- Sets a chain idler at its distance from a support sheet, on a clamped M8 bolt.
- Datum: the face of the support sheet. The sheet is 3 mm aluminium with a slot 9 wide, along which the bolt is moved to tension the chain.
- The idler's ball bearing (6201: bore 12, width 10, inner ring 18.4 outside) starts 11.1 from the datum. Only its inner ring may be touched.
- A second, longer part enters the bearing from the other side, to just under half its width.
- The bearing must be centred on the bolt.
- Load: the bolt's clamping force, about 10 kN.
- Grease, damp, some grit.
- Quantity: 240 a year, four in a vehicle.

The slot decides the foot. A plain 16 mm spacer over a 9 mm slot would stand on only about 65 mm² of sheet, and 10 kN would press it with over 150 MPa, close to yield. A 22 mm flange, 3 mm thick, raises the area to about 190 mm² and brings the pressure down to some 53 MPa.

Above the flange the body is 16 mm, so its shoulder meets the inner ring and stays clear of the seal. A spigot of 11.96 mm centres the ring. It is 4.5 mm long. With a like spigot from the other side, 1 mm stays free between them, so the clamp force goes through the ring and not from spigot to spigot.

The bore is 8.2 mm for the M8 bolt. All the steps lie on one axis, so the part is turned from 6061-T6 bar and tumbled to take off the burrs.

CAD program (build123d, mm):

```python
"""Short idler spacer."""

from build123d import *

THICK = 3.04
TUBE = 50.8
EDGE = 0.5  # lead-in chamfer
WIDTH = 490
HALF = WIDTH / 2
RAIL_IN = HALF - TUBE
WALL_X = 140
SPROCKET_X, CHAIN_SPACING = (WALL_X + RAIL_IN - THICK) / 2, 19  # midway between the wall and the idlers' forks
CHAINS_X = (SPROCKET_X - CHAIN_SPACING / 2, SPROCKET_X + CHAIN_SPACING / 2)  # the short chain runs inboard, the long one outboard
IDLER_BEARING = (12, 32, 10, 18.4)
SPACER_D, SPACER_FLANGE, SPACER_FLANGE_T, SPACER_SPIGOT = 16, 22, 3, 4.5
PIVOT_HOLE = 8.2


def section(points, plane=Plane.XZ):
    """A closed outline; in the XZ plane the points are (radius, z) for a revolve."""
    with BuildSketch(plane) as outline:
        with BuildLine():
            Polyline(*points, close=True)
        make_face()
    return outline.sketch


IDLER_SPACERS = [x - IDLER_BEARING[2] / 2 - WALL_X for x in CHAINS_X]


def spacer_profile(length):
    """From the flange to the spigot that centres the idler's inner ring."""
    r, end = IDLER_BEARING[0] / 2 - 0.02, length + SPACER_SPIGOT
    return [(SPACER_FLANGE / 2, 0), (SPACER_FLANGE / 2, SPACER_FLANGE_T), (SPACER_D / 2, SPACER_FLANGE_T), (SPACER_D / 2, length), (r, length), (r, end - EDGE), (r - EDGE, end)]


length = IDLER_SPACERS[0]
profile = spacer_profile(length)
bore = PIVOT_HOLE

with BuildPart() as piece:
    revolve(section([(bore / 2, profile[0][1]), *profile, (bore / 2, profile[-1][1])]), Axis.Z)

result = piece.part
```
